The front end of a screw actuator needs a closure that holds the screw's thrust bearing and takes its pull, up to 350 N. All depths are from the seam with the tube, which is 18 mm outside.

The tube's spigot enters 5.5 mm and has an M17 × 0.5 thread on its last 2.8 mm. Inside sits a thrust ball bearing, 12 mm across, which must slide a few tenths of a millimetre. It is backed by two disc springs, 10 mm across and 0.7 mm high each; the last one must rest at 14.2 mm. The springs are dropped in loose, so they need centring as the joint closes. Beyond them, a bush 5.02 mm across and 2.5 mm long guides the 4 mm screw and must run true with the bearing.

The nut's face comes to 20.8 mm. The leg's trunnion swings past in front: its shoulder comes up to 15.9 mm, 8 mm from the screw's axis, and its fork to 18.5 mm, 4 mm from the axis. The plates alongside are 20 mm apart. Expect dust and grease; 1,000 a year.

Bearing, springs and bush must share one axis with the thread. So the part is turned from 6061-T6 bar, with skirt, thread, seats and bush bore all cut in one chucking, then anodised.

The bearing slides in a 12.1 mm bore. The last 1 mm before the floor narrows to 10.2 mm for the springs, with a 0.6 mm lead-in that centres them as the nose is screwed on. The floor at 14.2 mm is 0.8 mm thick. The spring bears on it near its outer edge: 350 N / (π × 10 × 0.8) = 14 MPa in shear.

A 3 mm boss in front gives the bush its length, and its 4.4 mm hole clears the thread. It ends at 18 mm, 2.8 mm short of the nut but only 0.5 mm short of the passing fork, so it must not grow longer.

The skirt over the spigot is 0.48 mm thick, since an M17 joint must fit in 18 mm. The outside tapers toward the boss, away from the trunnion's shoulder.

CAD program (build123d, mm):

```python
"""Nose. Its seam with the tube lies on z = 0."""

from build123d import *

LEAD_IN = 0.3
HOUSING_D = 18
NOSE_L, NOSE_TAPER_L, NOSE_TAPER_D, NOSE_EDGE_L, NOSE_END_D = 15, 5.5, 14.4, 1.2, 11.6
NOSE_BLEND = 5
NOSE_WALL = 0.8
BOSS_L, BOSS_D, BOSS_END_D, BOSS_HOLE = 3, 7.6, 5.8, 4.4
JOINT_D, JOINT_PITCH, JOINT_THREAD = 17, 0.5, 2.8  # M17 x 0.5 between tube and nose
JOINT_RUN_OUT = 1.5
TUBE_SPIGOT = 5.5
SKIRT_PLAY = 0.04
SEAM = 0.1  # broken edge at the housing's seams
GUIDE_D, GUIDE_L = 5, 2.5  # bush that takes the screw's side load and shuts the nose against dirt
THRUST_D = 12
DISC_D = 10
DISC_T = 0.5
THRUST_SEAT_D, DISC_SEAT_D = THRUST_D + 0.1, DISC_D + 0.2
DISC_LEAD_IN = 0.6  # centres the disc springs as the nose is screwed on, and as they return into their seat


def half_section(*points):
    """The section of a round piece, as (diameter, z) points."""
    with BuildSketch(Plane.XZ) as section:
        Polygon(*[(d / 2, z) for d, z in points], align=None)
    return section.sketch


JOINT_CORE = JOINT_D - JOINT_PITCH
SKIRT_D = JOINT_D + SKIRT_PLAY


def joint_socket(spigot):
    """The skirt that centres a spigot of that length, its thread and the run-out, as (diameter, depth)."""
    skirt, thread_end = spigot - JOINT_THREAD + LEAD_IN, spigot + JOINT_PITCH
    return [(SKIRT_D + 2 * SEAM, 0), (SKIRT_D, SEAM), (SKIRT_D, skirt), (JOINT_D, skirt), (JOINT_D, thread_end), (JOINT_CORE, thread_end), (JOINT_CORE, spigot + JOINT_RUN_OUT)]


def thrust_seat(mouth, floor):
    """The bore in which a thrust bearing's housing washer slides, and below it the one for its disc springs, as (diameter, depth)."""
    step = floor - 2 * DISC_T
    return [(THRUST_SEAT_D + 2 * LEAD_IN, mouth), (THRUST_SEAT_D, mouth + LEAD_IN), (THRUST_SEAT_D, step),
            (DISC_SEAT_D + 2 * DISC_LEAD_IN, step), (DISC_SEAT_D, step + DISC_LEAD_IN), (DISC_SEAT_D, floor)]


NOSE_SEAT = NOSE_L - NOSE_WALL
NOSE_BORE = [*thrust_seat(TUBE_SPIGOT + JOINT_RUN_OUT, NOSE_SEAT), (GUIDE_D, NOSE_SEAT), (GUIDE_D, NOSE_SEAT + GUIDE_L), (BOSS_HOLE, NOSE_SEAT + GUIDE_L)]

with BuildPart() as nose:
    revolve(half_section(
        (HOUSING_D, 0), (HOUSING_D, NOSE_TAPER_L - NOSE_L), (NOSE_TAPER_D, NOSE_EDGE_L - NOSE_L), (NOSE_END_D, -NOSE_L),
        (BOSS_D, -NOSE_L), (BOSS_END_D, -NOSE_L - BOSS_L), (BOSS_HOLE, -NOSE_L - BOSS_L),
        *[(d, -depth) for d, depth in reversed([*joint_socket(TUBE_SPIGOT), *NOSE_BORE])]), Axis.Z)
    fillet(nose.edges().filter_by(GeomType.CIRCLE).group_by(SortBy.RADIUS)[-1].sort_by(Axis.Z)[0], NOSE_BLEND)

result = nose.part
```
